Design the support for a 35 mm mounting rail, 420 mm long, that holds switchgear in a control cabinet. It spans two upright steel tubes, each 40 mm square, whose centres stand 232 mm to either side of the rail's middle and whose front faces are in one plane. The rail is 1 mm thick at its base and is held by M5 × 6 screws at its middle and 198 mm to each side. It carries up to 3.6 kg, and a fitter pushes with about 100 N when clipping a unit on. There are up to 8 mm between the tubes' faces and the rail's back. 200 are needed a year, for dry indoor use.

A flat bar is enough here, cut by laser from 5 mm mild steel S235 and welded to the tubes.

It is 484 mm long. Each end therefore stops 10 mm short of the tube's outer edge, which leaves a ledge for the weld and still gives 30 mm of overlap. The 40 mm width backs the whole 35 mm rail.

The fitter's push is the largest load. Over the 424 mm between the tubes, with welded ends, 100 N gives 100 × 424 / 8 = 5,300 N mm. The section modulus is 40 × 5² / 6 = 167 mm³, so the stress is 32 MPa, and the bar springs about half a millimetre.

Three M5 threads go right through at 0 and ±198 mm. An M5 × 6 screw has 5 mm left below the rail, which just fills the thickness.

The model, in FreeCAD:

```python
"""Gear bar."""

import FreeCAD as App
import Part
from FreeCAD import Vector

TUBE = 40
GEAR_POST_X = 232
GEAR_BAR_T = 5
RAIL_L = 420

RAIL_SCREWS = [(side * (RAIL_L / 2 - 12), 0) for side in (1, 0, -1)]

length = 2 * GEAR_POST_X + TUBE / 2
bar = Part.makeBox(length, TUBE, GEAR_BAR_T, Vector(-length / 2, -TUBE / 2, 0))
for x, y in RAIL_SCREWS:
    bar = bar.cut(Part.makeCylinder(5 / 2, GEAR_BAR_T + 2, Vector(x, y, -1)))

result = bar
Part.show(result)
```
